Rinse water must stay out of a drone's electronics where the removable canopy meets the hub. Please design the seal for that seam.

Both sides are twelve-sided, and all sizes run from the hub's centre to the flats. Below the seam lie two level rims: a metal plate that ends at 123 mm, and outside it the lower shell's edge, from 124 to 126 mm, with 5 mm corners. The canopy's own edge covers 124.1 to 126.1 mm and stops 2 mm above them, held by four M3 screws 66 mm out from the centre. Those screws pull gently, and the shells are thin plastic.

The canopy comes off often, and the seal must stay behind on the metal plate. It sees spray chemicals and 0 to 40 °C. Quantity: 150 a year.

Thin shells and four distant screws can't squeeze a hard gasket evenly, so I use soft closed-cell EPDM foam, die-cut from 3 mm sheet. Open cells would let water through at so light a squeeze, and EPDM stands up to diluted spray chemicals. In the 2 mm gap it is pressed by a third.

The ring runs from 120 to 126 mm across the flats' radius. Its outer part covers the lower shell's 2 mm edge, where the canopy presses. Its inner 3 mm lies on the metal plate and gives a strip to glue down, so the seal stays put when the canopy comes off. In between it bridges the 1 mm gap between plate and shell, and so ties the pressed part to the glued strip. Water is stopped before this gap, at the shell's edge.

Outer corners have the shell's 5 mm radius, so nothing sticks out. The inner corners are rounded to 4 mm. A flat ring needs only a simple cutting die.

The model, in CadQuery:

```python
"""Canopy seal."""

import math

import cadquery as cq

HUB_SIDES = 12
HUB_ROUND = 5
PLATE_ROUND = 4
SEAL_IN, SEAL_OUT, SEAL_T = 120, 126, 3  # lies in the seam, over the lower shell's rim and the metal plate's, squeezed by a third


def hub_prism(apothem, radius, height):
    corner = apothem / math.cos(math.pi / HUB_SIDES)
    angles = [math.pi * (2 * i + 1) / HUB_SIDES for i in range(HUB_SIDES)]
    return (
        cq.Workplane("XY")
        .polyline([(corner * math.cos(a), corner * math.sin(a)) for a in angles])
        .close()
        .extrude(height)
        .edges("|Z")
        .fillet(radius)
    )


seal = hub_prism(SEAL_OUT, HUB_ROUND, SEAL_T).cut(hub_prism(SEAL_IN, PLATE_ROUND, SEAL_T))

result = seal
```
